Design the lattice that divides a children's tic-tac-toe board into nine equal cells, three by three. It keeps the loose playing pieces in place when the table is nudged.

- It is fixed on a flat plywood plate, 140 mm square with 9 mm corner radii. Centre it there and leave at least 5 mm of plate showing all round.
- Two kinds of piece go in any cell: a ring of 33.1 mm diameter, and a diagonal cross with a 33.1 mm enclosing square and tips of 5 mm radius. Both are 4 mm thick and lie on the plate.
- Pieces drop in without force, dry or damp, and slide at most 2.5 mm in any direction.
- Fingers must still reach the pieces' upper edges.
- Loads: a 90 N pull away from the plate, and 100 N from a hand pressing down.
- No plastic and no splinters. Cheap, at 20,000 a year.

Cells of 34.5 mm give a 33.1 mm piece 1.4 mm of play, or 2 mm corner to corner. That leaves room for damp and stays under 2.5 mm. At 3 mm thick, the walls reach above the middle of a 4 mm piece and leave its top 1 mm proud for the fingers.

I cut the lattice in one piece from birch plywood. In solid wood, the ribs one way would have short grain and snap. Ribs are 4 mm wide, so the pitch is 38.5 mm. The border is 8 mm, since a pull is likeliest to start at the outer edge. The outside comes to 127.5 mm, which leaves 6.25 mm of plate showing.

The underside is plain, for glue over its whole 5,480 mm². If one rib length took the full pull, the glue would see 90 / 138 = 0.65 N/mm².

Laser cutting puts no side force on the thin ribs and keeps the cell corners sharp; only the four outermost have a 1.5 mm radius. Tumbling removes splinters, and the wood stays bare.

The part in FreeCAD (millimetres):

```python
"""Grid."""

import FreeCAD as App
import Part
from FreeCAD import Vector

GRID_THICKNESS = 3
CORNER_RADIUS = 9
CELLS = 3  # each way
CELL = 34.5
RIB = 4
BORDER = 8
FIELD_RADIUS = 1.5  # only the four outermost cell corners are rounded
PITCH = CELL + RIB
FIELD = CELLS * PITCH - RIB
GRID_SIZE = FIELD + 2 * BORDER


def rounded_plate(size, radius):
    plate = Part.makeBox(size, size, GRID_THICKNESS, Vector(-size / 2, -size / 2, 0))
    upright = [e for e in plate.Edges if e.BoundBox.ZLength > GRID_THICKNESS / 2]
    return plate.makeFillet(radius, upright)


field = rounded_plate(FIELD, FIELD_RADIUS)
cells = Part.makeCompound(
    [
        Part.makeBox(
            CELL,
            CELL,
            GRID_THICKNESS,
            Vector(-FIELD / 2 + i * PITCH, -FIELD / 2 + j * PITCH, 0),
        ).common(field)
        for i in range(CELLS)
        for j in range(CELLS)
    ]
)

result = rounded_plate(GRID_SIZE, CORNER_RADIUS).cut(cells)
Part.show(result)
```
